A sensor reads a robot joint's output angle from a magnet ring at the rear end of its cable tube. Something must carry that ring, and the tube's end bearing, on the tube. Heights run forward from the bearing's rear face.

- Tube: bore 10.8, thread M13 x 0.5, with a plain 12.48 mm tip, 1.8 long, ending at 1.76 as drawn. One or two shims, each 0.3 to 0.76 thick and 12.4 across, go under the tip to set the sensor's gap; 0.76 in all is drawn.
- Bearing: 15 x 21 x 4, inner ring turning with the tube.
- Magnet ring: 30 x 16 x 1, bonded, its front face at 6.2; the sensor stands at 6.6.
- Surrounding recess: 31.5 across, floor at 3.8, in the rear cover, which goes on afterwards.
- Tightened to 2 N m from the rear, and removable for service.
- Cables pass through the middle.

Quantity: 1,500 a year.

The tube's thread invites a screwed hub, which comes off again without a puller. It is turned and threaded in free-cutting steel, its bearing journal ground to 15.01 mm, then blackened.

A 1 mm floor with a 10.8 mm bore takes the shims and the tube's tip, so the hub tightens against a definite stop. A 12.5 mm pilot bore centres the tip; the thread alone would let the ring run out. About 2.2 mm of thread engages over the drawn 0.76 mm of shim. Tightening pulls with roughly 2 / (0.2 × 0.013) = 770 N, or 770 / (π × 12.5 × 2.2) = 9 MPa in the thread. Over the thickest pair of shims, 1.52 mm, 1.4 mm engages, at 14 MPa.

A 16.6 mm shoulder stops the bearing's inner ring. The flange, 30 mm across and 0.8 thick, backs the magnet ring, and a 15.96 mm pilot centres it. Two notches in the flange's rim, 0.7 mm deep, take a pin spanner from the rear.

CAD program (build123d, mm):

```python
"""Output encoder hub. Its z = 0 is the bearing's rear face; names ending in _AT are heights from a plane 2 mm in front of that."""

import math
from build123d import *

TIGHT = 0.01
BOND = 0.04
EDGE = (chamfer, 0.2)
LEAD_IN = (chamfer, 0.3)
FINE = 0.5
BORE = 10.8
TUBE_D = 13
MAGNET_RING_D, MAGNET_RING_BORE, MAGNET_RING_T, HUB_FLANGE = 30, 16, 1, 0.8
SENSOR_H = 0.9
SENSOR_GAP = 0.4
ENCODER_AT = 5.5
OUTPUT_RING_AT = ENCODER_AT - SENSOR_H - SENSOR_GAP - MAGNET_RING_T
OUTPUT_SHOULDER_D = 16.6
TUBE_SHIM_AT = -1
TUBE_PILOT = 2
NOTCH_CIRCLE, NOTCH_D = 32.8, 4.2  # two notches in the flange's rim, for a pin spanner
TUBE_BEARING = (15, 21, 4)
TUBE_BEARING_AT = -2


def above(datum, contour):
    """A contour of heights, measured from a piece's own datum."""
    return [(d, height - datum, *edge) for d, height, *edge in contour]


def threaded_seat(size, floor, pilot, mouth):
    return [(size - FINE, floor), (size - FINE, floor + pilot), (size, floor + pilot), (size, mouth, EDGE)]


OUTPUT_HUB_END_AT = OUTPUT_RING_AT + MAGNET_RING_T
TUBE_SHOULDER_AT = TUBE_BEARING_AT + TUBE_BEARING[2]
OUTPUT_HUB_OUTSIDE = above(TUBE_BEARING_AT, [
    (TUBE_BEARING[0] + TIGHT, TUBE_BEARING_AT, LEAD_IN), (TUBE_BEARING[0] + TIGHT, TUBE_SHOULDER_AT),
    (OUTPUT_SHOULDER_D, TUBE_SHOULDER_AT), (OUTPUT_SHOULDER_D, OUTPUT_RING_AT - HUB_FLANGE),
    (MAGNET_RING_D, OUTPUT_RING_AT - HUB_FLANGE, EDGE), (MAGNET_RING_D, OUTPUT_RING_AT),
    (MAGNET_RING_BORE - BOND, OUTPUT_RING_AT), (MAGNET_RING_BORE - BOND, OUTPUT_HUB_END_AT, EDGE)])
OUTPUT_HUB_INSIDE = above(TUBE_BEARING_AT, [
    (BORE, TUBE_BEARING_AT, LEAD_IN), (BORE, TUBE_SHIM_AT), *threaded_seat(TUBE_D, TUBE_SHIM_AT, TUBE_PILOT, OUTPUT_HUB_END_AT)])


def polar(radius, angle, across=0):
    """x and y of a point on a ray, or to the left of it."""
    c, s = math.cos(math.radians(angle)), math.sin(math.radians(angle))
    return radius * c - across * s, radius * s + across * c


def circle_of(d, count, start=0):
    return [polar(d / 2, start + k * 360 / count) for k in range(count)]


NOTCH_SPOTS = circle_of(NOTCH_CIRCLE, 2)


def half_section(outside, inside):
    """The sketch that is revolved about Z."""
    corners = [*outside, *reversed(inside)]
    with BuildSketch(Plane.XZ) as section:
        Polygon(*[(d / 2, z) for d, z, *_ in corners], align=None)
        for d, z, *edge in corners:
            for shape_it, size in edge:
                shape_it(section.vertices().sort_by_distance((d / 2, z, 0))[0], size)
    return section.sketch


with BuildPart() as hub:
    revolve(half_section(OUTPUT_HUB_OUTSIDE, OUTPUT_HUB_INSIDE), Axis.Z)
    with Locations(*NOTCH_SPOTS):
        Hole(NOTCH_D / 2)

result = hub.part
```
